A cooling coil of 8 mm stainless tube stands in a chiller's drawn steel tank, and its turns must stay apart so that liquid can pass between them. On the coil's front side six runs lie one above the other, 11 mm apart, the lowest with its axis 15 mm above the tank's floor. They rise by only 2.75 mm over 116 mm of length. A pump casing stands 16 mm behind the tubes' axes; in front of them there are 93 mm to the tank's wall. The coil weighs about 0.4 kg and is shaken a little by the pump. Water or water-ethanol between -20 °C and 80 °C surrounds everything for years. One is needed in each of 2,000 machines a year.

Four newtons of coil and a permanent bath ask for little strength but full corrosion resistance, so this is a flat strip of 304 stainless steel, the same family as tube and tank, which lets it be welded to both. It is lasered from 2.5 mm sheet and needs no bend.

The strip is 24 mm wide and 78 mm high and stands upright in front of the tubes, where there is room. Six slots, 8.15 mm high and 11 mm apart, open toward the tubes. The comb is pushed on from the front after the coil is bent, and the slots' round ends fit the tubes. Across 2.5 mm of thickness the tube rises only 0.06 mm, so level slots will do.

Teeth 2.85 mm high remain between the slots, backed by a spine of about 16 mm. Below the lowest slot, 10.8 mm of plate forms the foot that carries the coil on the floor. Tumbling removes sharp edges.

CAD program (OpenSCAD, mm):

```openscad
// Coil comb. It spaces the coil's turns and stands them on the tank's floor.
// Drawn lying flat: Y is the height above its foot, X runs from the tubes' axes toward the pump.

$fn = 96;

TANK_H = 140;
COVER_Z = 402;
GASKET_ROOM = 2;
TANK_Z = COVER_Z - GASKET_ROOM;
TUBE_D = 8;
COIL_Z = 271;
COIL_PITCH = 11;
COIL_TURNS = 5;
COIL_TOP = COIL_Z + (COIL_TURNS + 0.75) * COIL_PITCH;
COMB_W = 24;
COMB_T = 2.5;
COMB_Z = TANK_Z - TANK_H + 0.2;

module slot(length, d) {
    hull()
        for (x = [-length / 2, length / 2])
            translate([x, 0])
                circle(d = d);
}

module comb() {
    linear_extrude(COMB_T)
        difference() {
            translate([TUBE_D / 2 - COMB_W, 0])
                square([COMB_W, COIL_TOP + TUBE_D / 2 - COMB_Z]);
            for (k = [0 : COIL_TURNS])
                translate([TUBE_D / 2, COIL_Z - COMB_Z + (k + 3 / 8) * COIL_PITCH])
                    slot(TUBE_D, TUBE_D + 0.15);
        }
}

comb();
```
